A radio circuit working in the 2.4 and 5 GHz bands, up to 5.8 GHz, on a drone's main board must be screened from the electronics around it. The cover stands on a square earth track whose outer edge measures 13 mm, over components that fill an 11.5 mm square and rise 1.4 mm above the board; the next board lies 3.8 mm above this one, and the head of a screw under it, over one corner of the cover, comes down to 2.65 mm. It goes through reflow with the other components, 500,000 times a year.

Nickel silver takes solder without plating, so the can goes straight from the press to the board. Sheet of 0.2 mm is enough, since the can carries no load and every gram has to fly.

It is one blank with four skirts folded down, 13 mm square and 1.8 mm high. That leaves 1.6 mm inside over components of 1.4 mm, and 2 mm to the board above, or 0.85 mm to the screw head. The bends have an inner radius of 0.2 mm, equal to the sheet.

I leave the corners open. Only a seamless corner would mean drawing the metal; folded skirts could run on until they almost meet, but this radio doesn't need that. Each skirt is 9.8 mm long, and the gap across a corner is about 2.3 mm. That is under a tenth of the 52 mm wavelength at 5.8 GHz, so little gets out.

A 1.5 mm hole in the roof lets hot gas escape during reflow, and serves as the pilot hole in the progressive die.

CAD program (CadQuery, mm):

```python
"""Shield can. A can of four folded skirts, open at the corners, with a pilot hole that vents it in reflow."""

import math

import cadquery as cq

SHIELD, SHIELD_T, SHIELD_CORNER, SHIELD_VENT = (13, 1.8), 0.2, 1.2, 1.5

size, height = SHIELD
bend, flat = 2 * SHIELD_T, size - 4 * SHIELD_T
diagonal = math.sqrt(0.5)

can = (
    cq.Workplane("XY", origin=(0, 0, height - SHIELD_T))
    .rect(flat, flat)
    .circle(SHIELD_VENT / 2)
    .extrude(SHIELD_T)
)

skirt = (
    cq.Workplane("XZ")
    .moveTo(flat / 2, height)
    .threePointArc(
        (flat / 2 + bend * diagonal, height - bend + bend * diagonal),
        (size / 2, height - bend),
    )
    .lineTo(size / 2, 0)
    .lineTo(size / 2 - SHIELD_T, 0)
    .lineTo(size / 2 - SHIELD_T, height - bend)
    .threePointArc(
        (flat / 2 + SHIELD_T * diagonal, height - bend + SHIELD_T * diagonal),
        (flat / 2, height - SHIELD_T),
    )
    .close()
    .extrude(flat / 2 - SHIELD_CORNER, both=True)
)

for k in range(4):
    can = can.union(skirt.rotate((0, 0, 0), (0, 0, 1), 90 * k))

result = can
```
